The seat of a walking dummy needs a skin that lets the legs swing and never traps a finger. Datum: middle of the hip axis; Y rearward, Z up.

- Frame lugs at X ±125, Z 85 have rear faces at Y 10. M4 screws pass from behind through skin and lug into the front skin, which meets this one at Y 0.
- Hips at X ±116 swing 23° back to their stops. Each thigh's skin reaches 86 mm behind its leg's axis, and its top edge rises from 58 to 6 mm below the hip, going outward. At least 25 mm must stay open.
- A 32 mm pole enters from below on the axis, with an 8 mm hose and a 6 mm cable 24 mm behind its middle.
- The valve block inside, with its cable clips, reaches Y 115.
- The turning trunk's edge lies on a bowl: radius 70 at Z 121, 121 at Z 139, 146 at Z 176.
- Ten a year.

The leg openings shape this skin. Their edge climbs from the crotch to about Z 63 at the outside, and so stays about 30 mm over the thigh when the leg is at its rear stop. A lower edge would look fuller but would close on a finger.

The seat bulges to Y 131, which leaves room inside the 3 mm wall for the valve block and its clips. The upper edge follows the trunk's bowl, 5 mm lower, so the trunk turns without touching.

Two screws hold both skins on the frame. Posts of 14 mm reach in to the lugs, and wells of 9 mm take the heads down to a 6 mm floor. The bottom has half of a 34 mm way for the pole, and behind it an 18 mm way for hose and cable.

I choose laser-sintered PA12, built on its side: ten a year of a deep, double-curved shape with posts inside it would not repay a mould.

The model, in CadQuery:

```python
"""Pelvis rear."""

import math
import cadquery as cq

LEFT, RIGHT = 1, -1
WALL = 3
SEAM = 0.4  # between the front and rear halves of a shell
PELVIS_ROWS = ((-66, 44, -28, 40, 2.6), (-58, 74, -47, 58, 2.6), (-40, 112, -68, 88, 2.6), (0, 155, -90, 122, 2.8), (30, 168, -101, 130, 2.8), (62, 171, -113, 131, 2.8), (88, 171, -123, 129, 2.8),
               (110, 170, -117, 123, 2.8), (128, 168, -108, 114, 2.8), (146, 165, -97, 102, 2.8), (157, 156, -84, 88, 2.8), (167, 134, -64, 66, 2.8))
WAIST_BOWL, WAIST_GAP = ((70, 121), (100, 126), (121, 139), (135, 156), (146, 176), (175, 240)), 5  # (radius, z): belly and pelvis part on a bowl, so that the trunk can turn
SEAT_OPENING = ((33, -80), (34, -36), (52, -6), (85, 12), (128, 29), (154, 46), (168, 62), (200, 63))  # it stays 30 over the thigh at the hip's rear stop, clear of a finger
POLE_D = 32
POLE_WAY = POLE_D + 2
HOSE_WAY = (0, 24, 18)
CLEAR_4 = 4.5
SHELL_POST = 14
WELL = 9
WELL_FLOOR = 6
PELVIS_LUG = (125, 85, 10)  # x, z, half thickness


def running(steps):
    """The distance run at the start and after each step."""
    run = [0]
    for step in steps:
        run.append(run[-1] + step)
    return run


def span(run, s):
    """The index of the step in which the distance s falls."""
    return min(sum(r <= s for r in run), len(run) - 1) - 1


def faired(rows, count=240):
    """Rows at fine steps, on curves that pass through the given ones without overshooting them."""
    steps = [math.hypot(b[0] - a[0], max(abs(v - u) for u, v in zip(a[1:5], b[1:5]))) for a, b in zip(rows, rows[1:])]
    rates = [[(v - u) / h for u, v in zip(a, b)] for a, b, h in zip(rows, rows[1:], steps)]
    slopes = [rates[0], *([2 * p * q / (p + q) if p * q > 0 else 0 for p, q in zip(a, b)] for a, b in zip(rates, rates[1:])), rates[-1]]
    run, fine = running(steps), []
    for i in range(count + 1):
        s = run[-1] * i / count
        k = span(run, s)
        h, t = steps[k], (s - run[k]) / steps[k]
        fine.append([(1 + 2 * t) * (1 - t) ** 2 * a + t * (1 - t) ** 2 * h * p + t * t * (3 - 2 * t) * b + t * t * (t - 1) * h * q
                     for a, b, p, q in zip(rows[k], rows[k + 1], slopes[k], slopes[k + 1])])
    return fine


def hollowed(fine, wall, shut):
    """The rows of the room inside a wall. It stops short of an end that is shut, and runs out past an open one."""
    room = []
    for row in fine:
        if shut[0] and row[0] < fine[0][0] + wall or shut[1] and row[0] > fine[-1][0] - wall:
            continue
        near = [(other, math.sqrt(wall**2 - (other[0] - row[0]) ** 2)) for other in fine if abs(other[0] - row[0]) < wall]
        room.append([row[0], *(way * max(way * other[k] + thick for other, thick in near) for k, way in ((1, 1), (2, -1), (3, 1), (4, -1))), *row[5:]])
    for end, way in ((0, -1), (-1, 1)):
        room[end][0] += 0 if shut[end] else way
    return room


def evenly(points, count, gap):
    """So many points at even steps along a run of points."""
    run = running(gap(a, b) for a, b in zip(points, points[1:]))
    for i in range(count):
        s = run[-1] * i / (count - 1)
        k = span(run, s)
        yield [u + (v - u) * (s - run[k]) / (run[k + 1] - run[k]) for u, v in zip(points[k], points[k + 1])]


def section(z, x0, x1, y0, y1, fullness, mid, knots=6):
    """A closed outline at height z that is widest at y = mid: an ellipse at fullness 2."""
    points = []
    for quarter in range(4):
        turns = [(quarter + k / 60) * math.pi / 2 for k in range(61)]
        arc = [((x0 + x1) / 2 + (x1 - x0) / 2 * math.copysign(abs(math.cos(t)) ** (2 / fullness), math.cos(t)),
                mid + ((y1 if quarter < 2 else y0) - mid) * abs(math.sin(t)) ** (2 / fullness), z) for t in turns]
        points += list(evenly(arc, knots + 1, math.dist))[:-1]
    points = points[knots + 2:] + points[:knots + 2]
    edge = cq.Edge.makeSpline([cq.Vector(*p) for p in points], periodic=True, parameters=list(range(len(points) + 1)))
    return cq.Wire.assembleEdges([edge])


def skin(rows, wall=0, shut=(False, False), sections=28):
    """The smooth solid through a table of rows, or with wall, the room inside it."""
    fine = faired([(r[0], -r[1], *r[1:], 0) for r in rows])
    fine = hollowed(fine, wall, shut) if wall else fine
    stations = evenly(fine, sections, lambda a, b: math.hypot(b[0] - a[0], max(abs(v - u) for u, v in zip(a[1:5], b[1:5]))))
    return cq.Workplane(obj=cq.Solid.makeLoft([section(*row) for row in stations]))


FAR = 300


def rods(y, length, d):
    """Round bars at both lugs, from y towards the rear."""
    x, z, _ = PELVIS_LUG
    return (
        cq.Workplane("XZ", origin=(0, y, 0))
        .pushPoints([(LEFT * x, z), (RIGHT * x, z)])
        .circle(d / 2)
        .extrude(-length)
    )


def waist_bowl(drop):
    curve = [(r, z - drop) for r, z in WAIST_BOWL]
    return (
        cq.Workplane("XZ")
        .spline(curve)
        .lineTo(curve[-1][0], 2 * FAR)
        .lineTo(0, 2 * FAR)
        .lineTo(0, curve[0][1])
        .close()
        .revolve(360, (0, 0, 0), (0, 1, 0))
        .rotate((0, 0, 0), (0, 0, 1), 40)
    )


# The shell, with screw posts that reach from the wall to the frame
lug = PELVIS_LUG[2]
room = skin(PELVIS_ROWS, WALL, (True, False)).cut(rods(lug, FAR / 2, SHELL_POST))
pelvis = skin(PELVIS_ROWS).cut(room)

# A counterbore from outside down to each screw's seat, and the hole on through its floor
seat = lug + WELL_FLOOR
pelvis = pelvis.cut(rods(seat, FAR / 2, WELL))
pelvis = pelvis.cut(rods(seat - WELL_FLOOR - 3, WELL_FLOOR + 3, CLEAR_4))

# Waist, pole and hose
pelvis = pelvis.cut(waist_bowl(WAIST_GAP))
pelvis = pelvis.cut(cq.Workplane("XY").circle(POLE_WAY / 2).extrude(-FAR))
pelvis = pelvis.cut(cq.Workplane("XY").center(*HOSE_WAY[:2]).circle(HOSE_WAY[2] / 2).extrude(-FAR))

# The rear half
half = pelvis.cut(
    cq.Workplane("XY")
    .box(2 * FAR, FAR + SEAM / 2, 6 * FAR, centered=(True, False, True))
    .translate((0, -FAR, 0))
)

# Cuts away all between the seat opening's edge and a level below
level = -100
for side in (LEFT, RIGHT):
    line = [(side * x, z) for x, z in SEAT_OPENING]
    half = half.cut(
        cq.Workplane("XZ")
        .spline(line)
        .lineTo(line[-1][0], level)
        .lineTo(line[0][0], level)
        .close()
        .extrude(FAR, both=True)
    )

result = half
```
